One thumb turns this piece to move a caliper's slider in steps of 0.05 mm. It sits in a slot 11.00 mm long between two lugs of a carriage and drives an M3 x 0.5 stud that cannot turn.

Distances from the stud's axis: the slot's roof is 5.2 mm above, the lugs end 2.8 mm below, and the carriage's front and back faces are 5 mm away. The tool must lie flat on those faces.

The stud's thread stops 1 mm short of its head, which is 3.6 mm in diameter. That head has to come up against this piece's rear end and so limit the travel. The thrust is about 14 N, the slider's drag. Lost motion on reversal should be small. Thumbs will be wet and oily. Make 1,500 a year.

Diameter comes first. At 9.5 mm the nut clears the slot's roof by 0.45 mm and stays 0.25 mm inside the carriage's faces, yet stands 1.95 mm below the lugs, where the thumb finds it.

Its length is faced to 10.92 mm. The 0.08 mm of float lets it turn freely and costs 0.16 turn on reversal; thread play comes on top. Each mouth is opened to 3.1 mm for a depth of 1.5 mm. The plain end of the stud can enter there, while the 3.6 mm head cannot, so it stops on the end face. Nearly 8 mm of thread remains, ample for 14 N.

Twelve straight flutes, 0.45 mm deep, give an oily thumb its grip. Stainless 303 suits turning and tapping from bar. Edges are chamfered 0.4 mm.

CAD program (CadQuery, mm):

```python
"""Feed nut."""

import cadquery as cq

NUT_SLOT = 11
NUT_D, NUT_L, NUT_CHAMFER = 9.5, NUT_SLOT - 0.08, 0.4  # the nut is faced to this end float
NUT_RELIEF_D, NUT_RELIEF_L = 3.1, 1.5  # clears the end of the stud's thread
FLUTES, FLUTE_D, FLUTE_DEPTH = 12, 2.5, 0.45
FLUTE_AT = (NUT_D + FLUTE_D) / 2 - FLUTE_DEPTH
FEED_D = 3

nut = (
    cq.Workplane("XY")
    .cylinder(NUT_L, NUT_D / 2)
    .edges("%CIRCLE")
    .chamfer(NUT_CHAMFER)
    .faces(">Z")
    .workplane()
    .hole(FEED_D)
    .faces(">Z")
    .workplane()
    .hole(NUT_RELIEF_D, NUT_RELIEF_L)
    .faces("<Z")
    .workplane()
    .hole(NUT_RELIEF_D, NUT_RELIEF_L)
    .faces(">Z")
    .workplane()
    .polarArray(FLUTE_AT, 0, 360, FLUTES)  # grip for the thumb
    .hole(FLUTE_D)
)

result = nut
```
